- One of two sprung guides that square a pipe cutter on the pipe before its wheels bite. It must touch the pipe on both sides of the wheel plane.
- Datum: pivot axis in the wheel plane; x outward, y away from the pipe.
- Pivot: a spring pin whose free ends, up to 10.8 mm across, stand out from z = ±23.5 to ±30.
- Slide: bosses of radius 10 up to z = ±23.5. Its back is an arc of radius 94.5 about (−51.5, −57) and serves as the rest stop.
- Wheel: 46 mm across, at (4.5, −39.5).
- Frame leg: 19 mm thick, from x = 41.5 outward.
- Spring leg: 3 mm wire on a line at 60° to x, ending at about (20, 21); 1.7 to 2.0 N m at first wheel contact, turning the guide inward.
- Pipe centres at first wheel contact: (−51.5, −96.8) for 114.3 mm, (−51.5, −130.9) for 168.3 mm. The guide must yield freely up to 20° from rest.
- Mud; 6,000 a year.

The guide has to reach round the slide, the wheel and the frame leg at once, so it is two fingers joined by a bridge behind the pin. Investment casting in steel forms that shape, and only the pivot bore is drilled.

The fingers are 6 mm thick, from z = 24 to 30, and pass the slide's bosses with 0.5 mm to spare. The 11 mm bore turns freely on pin ends that may spring open to 10.8 mm.

At rest the bridge meets the slide's back. The finger tips then lie about 4.6 mm inside the surface of 114.3 mm pipe at first wheel contact, so they touch before the wheels do. Their undersides slope, and the advancing pipe pushes them outward.

The bridge is 6.5 mm thick behind the pin and about 10 mm at its heel, where it feeds the lower finger during casting. A notch in it takes the spring's leg. Outer edges are rounded to 2.5 mm for the hands.

The part in CadQuery (millimetres):

```python
"""Guide."""

from math import atan2, cos, degrees, hypot, radians, sin
import cadquery as cq

PIVOT_BORE = 11  # turns on the pin's free ends, which spring open to 10.8 at most
POCKET_Z = 8.5
SLIDE_OUT_R = 94.5
PIVOT = (51.5, 57)
GUIDE = [(-13, 2.5, 9), (19.5, -42.5, 19), (-12, -64, 4.5), (1.5, -75.5, 7), (47.5, -48.5, 50), (47.5, -1.5, 46), (24, 30.5, 4)]
GUIDE_Z, GUIDE_IN_Z, GUIDE_EDGE = 30, 24, 2.5
BRIDGE_LEAN, BRIDGE_T, BRIDGE_TAPER = 13, 6.5, 10  # thickest at the heel, which feeds the lower finger
BRIDGE_ANGLE = degrees(atan2(PIVOT[1], PIVOT[0])) - BRIDGE_LEAN
BRIDGE_AT = SLIDE_OUT_R - hypot(*PIVOT) * cos(radians(BRIDGE_LEAN)) + 0.02
WIRE = 3
COIL_R = 8
MOVING_HEADING = 60
COIL_OFF = 1.4  # its legs press the coil inward against the pin


def polar(r, angle, at=(0, 0)):
    return at[0] + r * cos(radians(angle)), at[1] + r * sin(radians(angle))


def rounded(corners, half_height):
    """A block about the XY plane from its outline's (x, y, radius) corners."""
    block = (
        cq.Workplane("XY", origin=(0, 0, -half_height))
        .polyline([c[:2] for c in corners])
        .close()
        .extrude(2 * half_height)
    )
    for x, y, radius in corners:
        block = block.edges(cq.selectors.NearestToPointSelector((x, y, 0))).fillet(radius)
    return block


def guide_gap():
    """The room between the fingers: it leaves the bridge, and a notch there for the spring's leg."""
    face = polar(BRIDGE_AT, BRIDGE_ANGLE)
    heel, toe = polar(19.5, BRIDGE_ANGLE - 90, face), polar(40, BRIDGE_ANGLE + 90, face)
    back = polar(40, 52, heel)
    gap = (
        cq.Workplane("XY", origin=(0, 0, -GUIDE_IN_Z))
        .polyline([heel, toe, (-30, toe[1]), (-30, -95), (70, -95), (70, back[1]), back])
        .close()
        .extrude(2 * GUIDE_IN_Z)
        .edges(cq.selectors.NearestToPointSelector((heel[0], heel[1], 0)))
        .fillet(1.5)
        .faces("|Z")
        .edges(cq.selectors.BoxSelector((0, -10, -GUIDE_Z), (45, 40, GUIDE_Z)))
        .fillet(1.5)
    )
    x, y = polar(COIL_R + WIRE / 2, MOVING_HEADING - 90, (-COIL_OFF, 0))
    notch = (
        cq.Workplane("XY")
        .box(55, 24, 2 * (POCKET_Z + 1), centered=(False, False, True))
        .rotate((0, 0, 0), (0, 0, 1), MOVING_HEADING)
        .translate((x, y, 0))
    )
    return gap.union(notch)


def guide_back():
    """The hollow behind the bridge"""
    x, y = polar(BRIDGE_AT + BRIDGE_T, BRIDGE_ANGLE)
    return (
        cq.Workplane("XY")
        .box(70, 140, 2 * GUIDE_IN_Z, centered=(False, True, True))
        .edges("|Y")
        .fillet(1.5)
        .rotate((0, 0, 0), (0, 0, 1), BRIDGE_ANGLE + BRIDGE_TAPER)
        .translate((x, y, 0))
    )


def guide_block():
    return rounded(GUIDE, GUIDE_Z).faces("|Z").edges().fillet(GUIDE_EDGE)


bore = cq.Workplane("XY", origin=(0, 0, -GUIDE_Z - 1)).circle(PIVOT_BORE / 2).extrude(2 * GUIDE_Z + 2)

result = guide_block().cut(guide_gap()).cut(guide_back()).cut(bore)
```
